Design the chassis in the feet of a 595 g toy robot; 100,000 a year. Datum: floor z = 0, centre line x = 0, shell joint y = 0, front at −y.

- Body shells trap its edge round a sole opening 76 mm wide, from y = −57.5 to 51. Ribs above end at z = 8.65.
- Two cells, 26.2 × 50 mm, stand at (±14.6, 16.5) from z = 10.6 and enter from below. Contacts are riveted above them, and beside these, at (±8.3, 8.9), two solder tags that carry leads of the fuses. A reversed pair must stay disconnected; plus nubs are under 8 mm wide.
- A 50 mm steering plate turns below, about (0, −25.5). Its greased hub tapers from 6.0 to 5.8 mm, z = 20.2 to 31.2. Its tyres stand only 26 mm apart.
- A gearbox sits above it at z = 23.9, on 2.2 mm screws at (4.5, −11.5) and (−12, −27.5).
- A 2 mm idle axle runs at y = 41, z = 10. Its 20 mm wheels have their inner faces at x = ±30.6.
- The cell door hooks in at x = −37; its M3 screw is at x = 33.2.
- It survives 0.8 m falls.

So many seats in fixed positions call for one moulding. I use ABS, which is tough in a fall.

A floor 1.8 mm thick reaches about 2 mm past the sole opening in front and behind, and lies under the ribs with 0.15 mm to spare.

Each cell has its own tube. The bore is 27.6 mm at the mouth and tapers to 26.4 mm at the roof, so the core draws out and the cell still stands straight. Under the plus contact two shoulders stand 9.2 mm apart: a nub passes, and a flat end is held off.

A dome with a bore of 51.4 mm covers the steering plate. The sleeve on it guides the hub over its full 11 mm, in a bore that tapers with it and is 0.15 mm wider.

The idle axle is threaded over two pillows and under two bridges, so it needs no clips. A boss takes the M3 insert. Close tyres let the toy rock, so two skids under the toes stop it 1 mm above the floor.

The part in build123d (millimetres):

```python
"""Base. The floor of the feet, trapped between the shells."""

import math
from build123d import *

THIN = 1.5  # wall of the inner parts
DRAFT, RIB_DRAFT = 1.0, 0.6  # degrees
PLAY = 0.2  # between moulded parts that run
GEAR_PLAY = 0.15  # in the bearings that keep the gears' centres
CLEAR = 2.5
BASE_Z, BASE_THICK = 6.7, 1.8
BASE_TOP = BASE_Z + BASE_THICK
BASE = [(39.5, -59.4, 4), (39.5, -44), (44.7, -38), (44.7, 29.5), (30.4, 29.5), (30.4, 53.1, 2)]
CELL_X = 14.6
CELL_Y = 16.5
CELL_BORE, CELL_ROOF = 27.6, 62.8
DOOR_R, DOOR_SCREW, DOOR_HEEL = 14.6, 33.2, -37.0
DOOR_BAR = 5.0
DOOR_THREAD, DOOR_SCREW_SIZE, DOOR_INSERT = 3.0, (10.0, 4.0, 2.1), (4.0, 4.0)  # captive M3: length, thread, neck; its insert: diameter, length
DOOR_BOSS = (7.6, BASE_TOP + DOOR_SCREW_SIZE[1] + DOOR_INSERT[1])  # diameter, top; the loosened thread has room between door and insert
NUB_GUARD = (4.6, 6.0, 2.7)  # shoulders beside the plus contact, from, to and height: a cell's nub passes, its flat end stays 0.3 off the tongue
SIGN = (5.0, 1.0, 0.4)  # polarity signs: length, stroke, relief
CONTACT_RIVET = 7.6
TIE_X = 8.3  # the solder tags that carry the fuses' second leads
RIVET_D = 2.0
WHEEL_D = 20.0
AXLE_Z = WHEEL_D / 2
SHAFT_D = 2.0
IDLER_X = 30.6
IDLER_Y = 41.0
IDLER_BRIDGE_X = 26.0
SKID = (31.0, -51.0, 1.0)  # x, y, height over the floor
STEER_Y = -25.5
PLATE_D = 50.0
WELL_ROOF, HUB_FOOT, HUB_TOP, STEER_HUB_D, SLEEVE_D = 22.4, 20.2, 31.2, 6.0, 9.2
GEARBOX_Z = WELL_ROOF + THIN
GEARBOX_SCREWS = [(4.5, 14.0), (-12.0, -2.0)]


def flank(x=0.0):
    """Sketch in (y, z); it looks along +x."""
    return Plane.YZ.offset(x)


def level(z=0.0):
    return Plane.XY.offset(z)


def both(half):
    """A whole outline from its half at +x."""
    return [*half, *((-p[0], *p[1:]) for p in reversed(half))]


def rect(u0, u1, v0, v1, r=0.0):
    return [(u0, v0, r), (u1, v0, r), (u1, v1, r), (u0, v1, r)]


def outline(points, inset=0.0):
    """A sketch through corners (u, v) or (u, v, radius), drawn in by inset."""
    if sum(a[0] * b[1] - a[1] * b[0] for a, b in zip(points, [*points[1:], points[0]])) < 0:
        points = points[::-1]
    corners = []
    for before, here, after in zip([points[-1], *points], points, [*points[1:], points[0]]):
        p = Vector(*here[:2])
        u, v = (p - Vector(*before[:2])).normalized(), (Vector(*after[:2]) - p).normalized()
        turn = math.atan2(u.cross(v).Z, u.dot(v))
        inward = Vector(-u.Y - v.Y, u.X + v.X).normalized()
        p += inward * (inset / math.cos(turn / 2))
        r = here[2] if len(here) > 2 else 0
        if r:
            r = max(r - inset * math.copysign(1, turn), min(r, 1.3))
            run = r * math.tan(abs(turn) / 2)
            corners.append((p - u * run, p + inward * math.copysign(r / math.cos(turn / 2) - r, turn), p + v * run))
        else:
            corners.append((p,))
    edges = []
    for corner, following in zip(corners, [*corners[1:], corners[0]]):
        if len(corner) == 3:
            edges.append(Edge.make_three_point_arc(*corner))
        if (corner[-1] - following[0]).length > 1e-6:
            edges.append(Edge.make_line(corner[-1], following[0]))
    return Face(Wire(edges))


def disc(d, u=0.0, v=0.0):
    return Pos(u, v) * Face(Wire.make_circle(d / 2))


def prism(plane, sketch, depth, draft=DRAFT):
    """The sketch (or list of corners) extruded from the plane; it narrows by the draft as it goes."""
    sketch = sketch if isinstance(sketch, Face) else outline(sketch)
    way = Vector(0, 0, math.copysign(1, depth))
    solid = extrude(sketch, depth, Axis.Z.direction, mode=Mode.PRIVATE).solid()
    if draft:
        sides = [f for f in solid.faces() if abs(f.normal_at().Z) < 0.5]
        solid = solid.draft(sides, Plane((0, 0, 0), z_dir=way), draft)
    return plane.location * solid


def pad(plane, sketches, depth, draft=DRAFT, mode=Mode.ADD):
    """Feature: extrudes one sketch or several, with draft."""
    several = isinstance(sketches, list) and not isinstance(sketches[0], tuple)
    sketches = [s if isinstance(s, Face) else outline(s) for s in (sketches if several else [sketches])]
    if draft:
        add([prism(plane, s, depth, draft) for s in sketches], mode=mode)
    else:
        extrude([plane.location * s for s in sketches], depth, plane.z_dir, mode=mode)


def pocket(plane, sketches, depth, draft=DRAFT):
    pad(plane, sketches, depth, draft, Mode.SUBTRACT)


def turned(section, plane=Plane.XY, inset=0.0):
    """The section (radius, height) revolved about the plane's normal."""
    return plane.location * revolve(Plane.XZ * outline(section, inset), Axis.Z, mode=Mode.PRIVATE).solid()


def slot(a, b, wide):
    """A sketch with round ends about two points."""
    a, b = Vector(*a), Vector(*b)
    along = (b - a).normalized() * (wide / 2)
    across = Vector(-along.Y, along.X)
    return Face(Wire([Edge.make_line(a - across, b - across), Edge.make_three_point_arc(b - across, b + along, b + across),
                      Edge.make_line(b + across, a + across), Edge.make_three_point_arc(a + across, a - along, a - across)]))


def twins(points):
    """Points at +x with their mirror images."""
    return [(side * p[0], *p[1:]) for p in points for side in (1, -1)]


def discs(d, points):
    return [disc(d, *p[:2]) for p in points]


CELLS = twins([(CELL_X, CELL_Y)])
RIVETS, TIE_RIVETS = (twins([(x, CELL_Y - CONTACT_RIVET)]) for x in (CELL_X, TIE_X))


def polarity_signs(y):
    """Which end of each cell looks toward the door: minus at +x, plus at -x."""
    long, wide = SIGN[0] / 2, SIGN[1] / 2
    cross = [(wide, -long), (wide, -wide), (long, -wide), (long, wide), (wide, wide), (wide, long)]
    return [rect(CELL_X - long, CELL_X + long, y - wide, y + wide), [(u - CELL_X, v + y) for u, v in both(cross)]]


def door_outline(grown=0.0):
    """The cover over both cells, on a bar that has the tongue at one end and the screw at the other."""
    return (slot(*CELLS, 2 * (DOOR_R + grown)) + outline(rect(DOOR_HEEL, -DOOR_HEEL, CELL_Y - DOOR_BAR, CELL_Y + DOOR_BAR), -grown)).face()


def well(inset=0.0):
    """The dome over the steering plate."""
    r = PLATE_D / 2 + 0.7 + THIN - inset
    return turned([(0, BASE_Z - inset), (r + 0.1, BASE_Z - inset), (r, 11, 4), (r - 4.4, GEARBOX_Z - inset, 2), (0, GEARBOX_Z - inset)], level().shift_origin((0, STEER_Y, 0)))


def base_room():
    """What the base's underside leaves free: the well and its sleeve, the two cell tubes, the door's seat and the axle's bridges."""
    return [well(THIN) - prism(level(WELL_ROOF), disc(SLEEVE_D, 0, STEER_Y), HUB_FOOT - WELL_ROOF),
            prism(level(HUB_FOOT), disc(STEER_HUB_D + GEAR_PLAY, 0, STEER_Y), HUB_TOP + PLAY - HUB_FOOT, RIB_DRAFT),
            *(prism(level(BASE_Z - 1), d, CELL_ROOF - BASE_Z + 1, RIB_DRAFT) for d in discs(CELL_BORE, CELLS)),
            prism(level(BASE_Z - 1), door_outline(PLAY), BASE_THICK + 1, 0), prism(level(BASE_Z), rect(-6, 6, CELL_Y - 4.4, CELL_Y + 4.4), 5),
            *(prism(flank(x - 2), outline([(IDLER_Y - 1.15, 5), (IDLER_Y + 1.15, 5), (IDLER_Y + 1.1, AXLE_Z + 1.02, 1.05), (IDLER_Y - 1.1, AXLE_Z + 1.02, 1.05)]), 4, 0) for x in (IDLER_BRIDGE_X, -IDLER_BRIDGE_X))]


gearbox = [(x, STEER_Y + y) for x, y in GEARBOX_SCREWS]
with BuildPart() as base:
    pad(level(BASE_Z), both(BASE), BASE_THICK, 0)
    add(well())
    pad(level(GEARBOX_Z), disc(SLEEVE_D, 0, STEER_Y), HUB_TOP + PLAY - GEARBOX_Z)
    pad(level(BASE_TOP), [slot(*CELLS, 2 * DOOR_R + 3.4), rect(CELL_X, 1.7 - DOOR_HEEL, CELL_Y - DOOR_BAR - 1.7, CELL_Y + DOOR_BAR + 1.7)], THIN, 0)
    pad(level(BASE_TOP), discs(CELL_BORE + 2.8, CELLS), CELL_ROOF + THIN - BASE_TOP, RIB_DRAFT)
    pad(level(BASE_TOP), disc(DOOR_BOSS[0], DOOR_SCREW, CELL_Y), DOOR_BOSS[1] - BASE_TOP)
    # the idle axle lies on two pillows and under two bridges; ribs stiffen the floor
    pad(level(BASE_TOP), [rect(x - 1.8, x + 1.8, IDLER_Y - 3, IDLER_Y + 3) for x in (IDLER_BRIDGE_X, -IDLER_BRIDGE_X)], 4.4)
    pad(level(BASE_TOP), [rect(side * (IDLER_BRIDGE_X + 2.1), side * (IDLER_X - PLAY), IDLER_Y - 2, IDLER_Y + 2) for side in (1, -1)], AXLE_Z - SHAFT_D / 2 - 0.1 - BASE_TOP, 0)
    pad(level(BASE_TOP), [rect(side * 37.6, side * 38.8, -54, 8) for side in (1, -1)] + [rect(-28, 28, 46, 47.2)], 4)
    pad(level(BASE_Z), discs(8, twins([SKID])), SKID[2] - BASE_Z, 12)
    pocket(level(BASE_TOP), discs(5.6, twins([SKID])), SKID[2] + THIN - BASE_TOP, 12)
    add(base_room(), mode=Mode.SUBTRACT)
    # ribs keep each contact from turning, and a pad backs its tongue when the toy is dropped
    pad(level(CELL_ROOF), [rect(x + side * 3.2, x + side * 4.3, y - 2.5, y + 1.5) for x, y in RIVETS for side in (1, -1)], -1, 0)
    pad(level(CELL_ROOF), [rect(x - 2, x + 2, y + 7.2, y + 8.4) for x, y in RIVETS], -1.5, 0)
    # with the cells reversed the circuit stays open
    pad(level(CELL_ROOF), [rect(CELL_X + side * NUB_GUARD[0], CELL_X + side * NUB_GUARD[1], CELL_Y - 4, CELL_Y + 4) for side in (1, -1)], -NUB_GUARD[2])
    pocket(level(BASE_Z), polarity_signs(CELL_Y + DOOR_R + SIGN[0]), SIGN[2], 0)
    pocket(level(WELL_ROOF), discs(CLEAR, gearbox), THIN, 0)
    pocket(level(BASE_TOP), disc(DOOR_THREAD + 0.4, DOOR_SCREW, CELL_Y), DOOR_SCREW_SIZE[1], RIB_DRAFT)
    pocket(level(DOOR_BOSS[1]), disc(DOOR_INSERT[0], DOOR_SCREW, CELL_Y), -DOOR_INSERT[1], 0)
    pocket(level(BASE_TOP), rect(DOOR_HEEL - PLAY, -CELL_X - DOOR_R - 1.8, CELL_Y - DOOR_BAR - PLAY, CELL_Y + DOOR_BAR + PLAY), 3, 0)
    pocket(level(CELL_ROOF), discs(RIVET_D + 0.1, RIVETS + TIE_RIVETS) + [rect(x - 1.9, x + 1.9, y - 4.9, y - 3.3) for x, y in RIVETS], THIN, 0)

result = base.part
```
